This outer ring of a linear ball bush fits a 28 mm H7 housing (own fit h6), is 37 mm long (0/−0.2), and takes two 1.5 mm circlips in grooves 1.6 mm wide on 27 mm, 26.5 mm (0/−0.2) over the grooves' outer walls. From the axis and mid-length: six rows of 3.175 mm balls, 60° apart, run on a 16 mm shaft, loaded within 12 mm of the middle; return balls lie 25.1° round, centred at radius 10.59 mm. The plastic cage is 22.15 mm across, with lobes of 3.9 mm radius reaching 24.4 mm over the returns. At each end a 0.61 mm spring ring, 26.1 mm free, has its outer face at 16.55 mm; a 24.7 mm rubber seal beyond it has a 25.3 mm snap rim at 17.1 to 17.35 mm. A row presses with up to 872 N, 145 N a ball when six share it. The works needs 200,000 a year.

The balls need a hard, accurate track, so the sleeve is turned from 100Cr6 tube, broached, hardened and ground. The lands lie on 16 + 2 × 3.175 = 22.35 mm. They are straight for 21 mm, then fall 0.025 mm over 1.5 mm at each end, so balls take up load gradually.

Six channels reach 24.6 mm and clear the return balls by 0.12 mm. They run straight through for the broach. The mouths are 24.7 mm across, so the channels leave the end shoulders whole.

The spring ring sits in a groove 25.7 mm across and 0.7 mm wide, behind a rib 0.5 mm wide and 0.5 mm high. The seal groove beyond is only 0.5 mm wide, so the 0.61 mm ring passes over it. Between that groove's corner and the outside chamfer the wall is 0.7 mm, the thinnest over any groove. An outside chamfer, 1.6 mm long at 30°, leads the sleeve into its housing.

The model, in FreeCAD:

```python
"""Sleeve."""

import math

import FreeCAD as App
import Part
from FreeCAD import Vector

SHAFT_D = 16
SLEEVE_D = 28
LENGTH = 37
CLIP_D, CLIP_W, CLIP_SPAN = 27, 1.6, 26.5
AXIAL_BAND = 0.2  # length and span are 0/-0.2, and are made to the middle of that
CHAMFER_L, CHAMFER_ANGLE = 1.6, 30
MOUTH_D, MOUTH_L = 24.7, 0.9
RIM_R, MOUTH_BREAK = 0.4, 0.15
SEAL_GROOVE_D, SEAL_GROOVE_W = 25.6, 0.5  # too narrow for the stop ring to drop into on its way
RIB_W = 0.5  # between the grooves: the stop ring's shoulder
RING_GROOVE_D, RING_GROOVE_W = 25.7, 0.7
LAND_L = 21  # the straight part of a land
EASE_L, EASE_H = 1.5, 0.025  # a ground arc at each end of a land loads the balls gradually
RAMP_D = 23.7
CHANNEL_D, CHANNEL_R = 24.6, 4  # channels over the return rows
CIRCUITS = 6  # the rows on either side share the load, however the bush is turned
BALL_D = 3.175  # 1/8 inch
TURN_R = 2.25
END = (LENGTH - AXIAL_BAND / 2) / 2
CLIP_Z = (CLIP_SPAN - AXIAL_BAND / 2) / 2
CHAMFER_D = SLEEVE_D - 2 * CHAMFER_L * math.tan(math.radians(CHAMFER_ANGLE))
SEAL_Z = END - MOUTH_L - SEAL_GROOVE_W - RIB_W
RING_Z = SEAL_Z - RING_GROOVE_W
LAND_D = SHAFT_D + 2 * BALL_D
EASE_R = (EASE_L ** 2 + EASE_H ** 2) / (2 * EASE_H)
ROW_R = (SHAFT_D + BALL_D) / 2
RETURN_ANGLE = math.degrees(math.atan2(2 * TURN_R, ROW_R))

ORIGIN, AXIS = Vector(0, 0, 0), Vector(0, 0, 1)


def polyline(*points):
    """Straight edges through (radius, z) points."""
    return Part.makePolygon([Vector(r, 0, z) for r, z in points]).Edges


# The rounded rim, between the chamfer and the end face
half_turn = math.radians(90 - CHAMFER_ANGLE) / 2
rim_x = CHAMFER_D / 2 - RIM_R * math.tan(half_turn)
rim_z = END - RIM_R
rim_start = Vector(rim_x + RIM_R * math.sin(2 * half_turn), 0, rim_z + RIM_R * math.cos(2 * half_turn))
rim_mid = Vector(rim_x + RIM_R * math.sin(half_turn), 0, rim_z + RIM_R * math.cos(half_turn))
rim = Part.Arc(rim_start, rim_mid, Vector(rim_x, 0, END)).toShape()

ease_mid = LAND_D / 2 + EASE_R - math.sqrt(EASE_R ** 2 - (EASE_L / 2) ** 2)
ease = Part.Arc(Vector(LAND_D / 2 + EASE_H, 0, LAND_L / 2 + EASE_L),
                Vector(ease_mid, 0, LAND_L / 2 + EASE_L / 2),
                Vector(LAND_D / 2, 0, LAND_L / 2)).toShape()

outside = polyline((SLEEVE_D / 2, CLIP_Z - CLIP_W), (CLIP_D / 2, CLIP_Z - CLIP_W),
                   (CLIP_D / 2, CLIP_Z), (SLEEVE_D / 2, CLIP_Z),
                   (SLEEVE_D / 2, END - CHAMFER_L), (rim_start.x, rim_start.z))
mouth = polyline((rim_x, END), (MOUTH_D / 2 + MOUTH_BREAK, END), (MOUTH_D / 2, END - MOUTH_BREAK),
                 (MOUTH_D / 2, END - MOUTH_L), (SEAL_GROOVE_D / 2, END - MOUTH_L),
                 (SEAL_GROOVE_D / 2, SEAL_Z + RIB_W), (MOUTH_D / 2, SEAL_Z + RIB_W),
                 (MOUTH_D / 2, SEAL_Z), (RING_GROOVE_D / 2, SEAL_Z),
                 (RING_GROOVE_D / 2, RING_Z), (RAMP_D / 2, RING_Z),
                 (LAND_D / 2 + EASE_H, LAND_L / 2 + EASE_L))

# Once round the wall: up the outside, down the bore and back up to the start
upper = outside + [rim] + mouth + [ease]
land = polyline((LAND_D / 2, LAND_L / 2), (LAND_D / 2, -LAND_L / 2))
lower = [edge.mirror(ORIGIN, AXIS) for edge in reversed(upper)]
waist = polyline((SLEEVE_D / 2, CLIP_W - CLIP_Z), (SLEEVE_D / 2, CLIP_Z - CLIP_W))
wall = Part.Face(Part.Wire(upper + land + lower + waist))

# Start the turn in a channel, so that the seam doesn't split a land
wall.rotate(ORIGIN, AXIS, RETURN_ANGLE)
sleeve = wall.revolve(ORIGIN, AXIS, 360)

# The channels' own seams face the axis, clear of the wall
channel = Part.makeCylinder(CHANNEL_R, 2 * END, Vector(CHANNEL_R - CHANNEL_D / 2, 0, -END))
channels = [channel.rotated(ORIGIN, AXIS, RETURN_ANGLE + 180 + i * 360 / CIRCUITS)
            for i in range(CIRCUITS)]

result = sleeve.cut(channels)
Part.show(result)
```
